An omni wheel of 134 mm radius carries its larger rollers on radial carriers. Twelve a wheel and two wheels a robot make 1,440 a year. Radii are from the wheel's centre.

- Roller bush: 22.04 mm outside, pressed in at radius 103, its axis square to the carrier. The roller's two halves start 2.6 mm to each side of the carrier's middle.
- Hub: a drum of radius 42 with a 6 mm rib round its middle. The rib's slots are 4.3 mm wide, full width down to radius 44.3.
- Two side discs of radius 69, 20 mm apart when fitted, clamp the carrier's edges. Each is 4 mm thick, with a 4.3 mm wide slot from radius 47.9 to 62.1.

The ground pushes with 470 N toward the wheel's centre, up to 7° to either side of the carrier. Expect grit and water.

At this number a flat profile is right: laser cut from 4 mm 6061 sheet, reamed for the bush, tumbled and anodised. The 4.3 mm slots accept the sheet's tolerance.

The foot is a fork. Its two prongs stand on the drum at radius 42, astride the rib, so the push goes straight into the hub. Tabs from radius 48 to 62 reach 4 mm out on each edge and lock into the discs' slots against pull.

The arm is 20 mm wide. The worst push passes 76 × sin 7° = 9.3 mm beside the plate where the arm meets the head. That gives 4.4 N m on 53 mm³, 82 MPa, plus 6 MPa of compression, well below yield.

The round head has a radius of 28.5 mm. It fills the gap between the roller halves against stones, and its edge stays 2.5 mm inside the tread.

The model, in build123d:

```python
"""Spoke large. Drawn flat: x runs out from the wheel's middle. Its feet stand on the hub, astride the root of its slot."""

import math
from build123d import *

SPOKE_T = 4
SPOKE_W = 20
SPOKE_TAB = (48, 62)
ROLLERS = {"large": (103, 16.5, 28.5), "small": (114, 15, 16)}  # axis radius, half length, radius of the spoke's head
ROLLER_BUSH_D = 22
OMNI_HUB_D = 84
COMB_T = 6
COMB_ROOT = 44.3
CUT = Mode.SUBTRACT
DOWN = (Align.CENTER, Align.CENTER, Align.MAX)
UP = (Align.CENTER, Align.CENTER, Align.MIN)


def level(z, down=False):
    """A plane across z that looks up, or down with y turned round."""
    return Plane((0, 0, z), x_dir=(1, 0, 0), z_dir=(0, 0, -1 if down else 1))


def both_sides(half):
    """A closed outline from its half at positive y."""
    return [*half, *[(p[0], -p[1], *p[2:]) for p in half[::-1]]]


def outline(points, plane=Plane.XY):
    """A face through the points; a third number rounds that corner."""
    face = Face(Wire.make_polygon([p[:2] for p in points]))
    for x, y, r in (p for p in points if len(p) > 2 and p[2]):
        face = face.fillet_2d(r, [min(face.vertices(), key=lambda v: math.hypot(v.X - x, v.Y - y))])
    return plane * face


def prism(points, start, end, plane=Plane.XY, mode=Mode.ADD):
    extrude(outline(points, plane.offset(start)), end - start, dir=plane.z_dir, mode=mode)


def pins(plane, spots, d, height, mode=Mode.ADD):
    with Locations(plane), Locations(*spots):
        Cylinder(d / 2, height, align=UP, mode=mode)


def holes(plane, spots, d, depth):
    with Locations(plane), Locations(*spots):
        Cylinder(d / 2, depth, align=DOWN, mode=CUT)


kind = "large"

r, _, head = ROLLERS[kind]
half, (t0, t1), notch = SPOKE_W / 2, SPOKE_TAB, COMB_T / 2 + 0.3
foot = [(COMB_ROOT + 0.3, notch), (OMNI_HUB_D / 2, notch), (OMNI_HUB_D / 2, half)]
tab = [(t0, half), (t0, half + SPOKE_T - 1.5), (t0 + 1, half + SPOKE_T), (t1 - 1, half + SPOKE_T), (t1, half + SPOKE_T - 1.5), (t1, half)]
with BuildPart() as spoke:
    prism(both_sides([*foot, *tab, (r, half)]), -SPOKE_T / 2, SPOKE_T / 2)
    pins(level(-SPOKE_T / 2), [(r, 0)], 2 * head, SPOKE_T)
    holes(level(SPOKE_T / 2), [(r, 0)], ROLLER_BUSH_D, SPOKE_T)

result = spoke.part
```
